This is the hammer of a 6 bar air tool, and it must also switch its own air. Sizes in mm, backwards from the struck face, where its nose lands.
- Cylinder: 20 bore, except for a 17 land from 20 to 34. Ahead of the land is exhaust. Behind it is constant supply, through a groove 22 across and 4 wide.
- Closed end at 72. The stroke is 27.
- The room behind the piston must lose its exhaust after 7.5 of back stroke and get supply after 16.5.
- If nothing stops the nose, the piston may run on 3 and then rest on the land.
- It must start from any position, the closed end included.
- It strikes a hardened 11 mm shank with about 1.2 J, some 4,000 times a minute.
- The shank slides in a fixed bush of 11 bore, which fills the cylinder up to 1.5 ahead of the struck face.
- Oil comes only with the air. 6,000 a year.

Constant supply on a shoulder drives the piston back; air on the larger rear face throws it forward. So I step it: 16.97 mm in front and 19.97 mm behind, with 0.03 mm play and no rings. It is 16MnCr5, case-hardened to 60 HRC over a tough core, and ground on both diameters.

The length is 72 − 27 = 45 mm. The shoulder sits at 37 mm, so it meets the land after 3 mm of overrun.

Timing places the cross hole. Its front edge must be at 20 − 7.5 = 12.5 mm and its rear edge at 34 − 16.5 = 17.5 mm. That is a 5 mm hole at 15 mm. A 6 mm axial hole, 33 mm deep, joins it to the rear.

Against the closed end, air could reach only part of the rear face. A dish 14 mm wide offers 154 mm² against the shoulder's 87 mm², so the piston still starts.

A 9 mm nose strikes the shank centrally. It is 2 mm long and can enter the bush, so after the overrun the body behind it still clears the bush by 2 + 1.5 − 3 = 0.5 mm. An undercut ahead of the shoulder gives the grinding wheel room.

The part in FreeCAD (millimetres):

```python
"""Piston."""

from math import radians, tan

import FreeCAD as App
import Part
from FreeCAD import Vector

EDGE = 0.4
BORE, SMALL_BORE, PISTON_PLAY = 20, 17, 0.03
PISTON_L, PISTON_HEAD_L, STRIKER_D, STRIKER_L = 45, 8, 9, 2
UNDERCUT_W, UNDERCUT_D = 2, 16.2
CROSS_D, CROSS_AT, AXIAL_D, AXIAL_DEPTH = 5, 15, 6, 33
DISH_D, DISH_DEPTH = 14, 0.5  # larger than the shoulder, so that the piston starts from the cap
SHOULDER = PISTON_L - PISTON_HEAD_L


def turned(*points):
    """A piece revolved about X from its half section, given as points (x, radius)."""
    outline = [Vector(x, r, 0) for x, r in points]
    section = Part.Face(Part.makePolygon(outline + outline[:1]))
    return section.revolve(Vector(0, 0, 0), Vector(1, 0, 0), 360)


def drill_point(d):
    return d / 2 / tan(radians(59))


small, big, floor = SMALL_BORE - PISTON_PLAY, BORE - PISTON_PLAY, PISTON_L - AXIAL_DEPTH

body = turned(
    (0, 0),
    (0, STRIKER_D / 2),
    (STRIKER_L, (STRIKER_D + STRIKER_L / 2) / 2),
    (STRIKER_L, small / 2 - EDGE),
    (STRIKER_L + EDGE, small / 2),
    (SHOULDER - UNDERCUT_W, small / 2),
    (SHOULDER - UNDERCUT_W, UNDERCUT_D / 2),
    (SHOULDER, UNDERCUT_D / 2),
    (SHOULDER, big / 2 - EDGE),
    (SHOULDER + EDGE, big / 2),
    (PISTON_L - EDGE, big / 2),
    (PISTON_L, big / 2 - EDGE),
    (PISTON_L, 0),
)
axial_bore = turned(
    (floor - drill_point(AXIAL_D), 0),
    (floor, AXIAL_D / 2),
    (PISTON_L, AXIAL_D / 2),
    (PISTON_L, 0),
)
dish = Part.makeCylinder(DISH_D / 2, DISH_DEPTH, Vector(PISTON_L - DISH_DEPTH, 0, 0), Vector(1, 0, 0))
cross_hole = Part.makeCylinder(CROSS_D / 2, 2 * BORE, Vector(CROSS_AT, 0, -BORE))

result = body.cut(axial_bore).cut(dish).cut(cross_hole)
Part.show(result)
```
